Close the front of a small suction fan, please, and connect it to the dust bin.

Datum: fan axis, y up, z toward the bin.
- The fan's housing ends at z = 16 with walls about 1.7 mm thick. The chamber inside them runs from (0, -28.5) in an arc through (29.75, 1.25) to (0, 31), and in an arc of 44 mm radius to (-44, -13). It goes on straight to (-44, -25.7), (-19, -25.7) and (-19, -21.2), and back along a radius of 28.5 mm.
- Bosses for 2.2 mm screws: (30, 15), (25, -20.5), (-43.2, 6).
- The impeller's inlet, 26 mm wide inside, ends at z = 15.4 and turns at 14,000 rpm.
- The bin's wall crosses the axis at z = 21.0 and leans 0.6 degrees, away from the fan at its foot. A foam ring, 26 x 35 x 4 mm, must be squeezed by about 30% against it.

5 l/s pass at 800 Pa. When the bin is out, a child's finger must not reach the impeller. 50,000 a year.

The cover carries little load: 800 Pa on some 40 cm2 is about 3 N. A flat plate of moulded ABS, 2 mm thick, is enough. It follows the chamber's outline 1.7 mm further out, so it covers the walls, and three lugs take the screws.

The foam ring needs an even squeeze on a leaning wall. Its seat, a disc of 36 mm, therefore leans by the same 0.6 degrees and stands 0.25 mm proud at the axis. That leaves about 2.7 mm for 4 mm of foam, a squeeze of 32%.

The eye is 26 mm wide, like the impeller's inlet, so that the air meets no step. Four upright bars, 1.5 mm wide, cross it 2.75 and 8.25 mm to either side of the middle. All gaps are 4 mm. The bars take about 136 of 531 mm2, and 5 l/s then pass at 13 m/s. Two bars would leave the air more room, but their gaps of over 7 mm wouldn't keep a small child's finger out: the test finger for children under three is 5.6 mm thick, and the inlet turns 2.9 mm behind the bars' front. Into a gap of 4 mm its round tip dips only 2.8 - √(2.8² - 2²) = 0.8 mm. That guard still needs a test with the 5.6 mm finger, pressed in, because such slim bars can spread.

The part in build123d (millimetres):

```python
"""Fan cover."""

import math
from build123d import *

WALL = 2.0
GAP = 0.3
DRAFT = 1.0
DEEP_DRAFT = 0.6
SMALL_BOSS = 4.6
SMALL_CLEAR = 2.5
FAN_H = 16
EYE_D = 26
IMPELLER_D = 55
FAN_COVER_SCREWS = [(30, 15), (25, -20.5), (-43.2, 6)]
DUCT = (-43, -19.3, -25.4, -6)


def both(points):
    """The points on the right, then their mirror images on the left."""
    return [(side * x, y) for side in (1, -1) for x, y in points]


def discs(points, d):
    with BuildSketch() as sketch:
        with Locations(*points):
            Circle(d / 2)
    return sketch.sketch


def oblongs(points, width, length, r=0):
    with BuildSketch() as sketch:
        with Locations(*points):
            RectangleRounded(width, length, r) if r else Rectangle(width, length)
    return sketch.sketch


def drafted(outline, z0, z1, draft=DRAFT):
    """The outline, true at z0, narrowing by the draft toward z1."""
    faces = [face if face.normal_at().Z > 0 else -face for face in outline.faces()]
    solids = extrude(faces, amount=abs(z1 - z0), taper=draft, mode=Mode.PRIVATE).solids()
    return [Pos(0, 0, z0) * (solid if solid.center().Z * (z1 - z0) > 0 else solid.mirror(Plane.XY)) for solid in solids]


def pad(outline, z0, z1, draft=DRAFT):
    add(drafted(outline, z0, z1, draft))


def pocket(outline, z0, z1, draft=DRAFT):
    add(drafted(outline, z0, z1, draft), mode=Mode.SUBTRACT)


def holes(points, d, z0, z1):
    pocket(discs(points, d), z0, z1, 0)


def volute(grow=0.0):
    """The fan's spiral chamber, which ends in a corner at the exhaust duct."""
    low, high = IMPELLER_D / 2 + 1 + grow, IMPELLER_D / 2 + 3.5 + grow
    wide, tongue, foot = 1 - DUCT[0] + grow, DUCT[1] + GAP + grow, DUCT[2] - GAP - grow
    with BuildSketch() as sketch:
        with BuildLine():
            ThreePointArc((0, -low), ((low + high) / 2, (high - low) / 2), (0, high))
            RadiusArc((0, high), (-wide, high - wide), -wide)
            Polyline((-wide, high - wide), (-wide, foot), (tongue, foot), (tongue, -math.sqrt(low ** 2 - tongue ** 2)))
            RadiusArc((tongue, -math.sqrt(low ** 2 - tongue ** 2)), (0, -low), -low)
        make_face()
    return sketch.sketch


GASKET_SEAT = Pos(0, 0, FAN_H + WALL + 0.25) * Rot(-DEEP_DRAFT, 0, 0)  # it leans as the bin's wall does

with BuildPart() as cover:
    pad(volute(1.7) + discs(FAN_COVER_SCREWS, SMALL_BOSS + 0.2), FAN_H, FAN_H + WALL, 0)
    holes(FAN_COVER_SCREWS, SMALL_CLEAR, FAN_H, FAN_H + WALL)
    add([GASKET_SEAT * seat for seat in drafted(discs([(0, 0)], EYE_D + 10), -1, 0)])
    # four bars guard the eye while the bin is away; their gaps are 4 mm, against a small child's finger of 5.6 mm
    pocket(discs([(0, 0)], EYE_D) - oblongs(both([(2.75, 0), (8.25, 0)]), 1.5, EYE_D), FAN_H, FAN_H + WALL + 1, 0)

result = cover.part
```
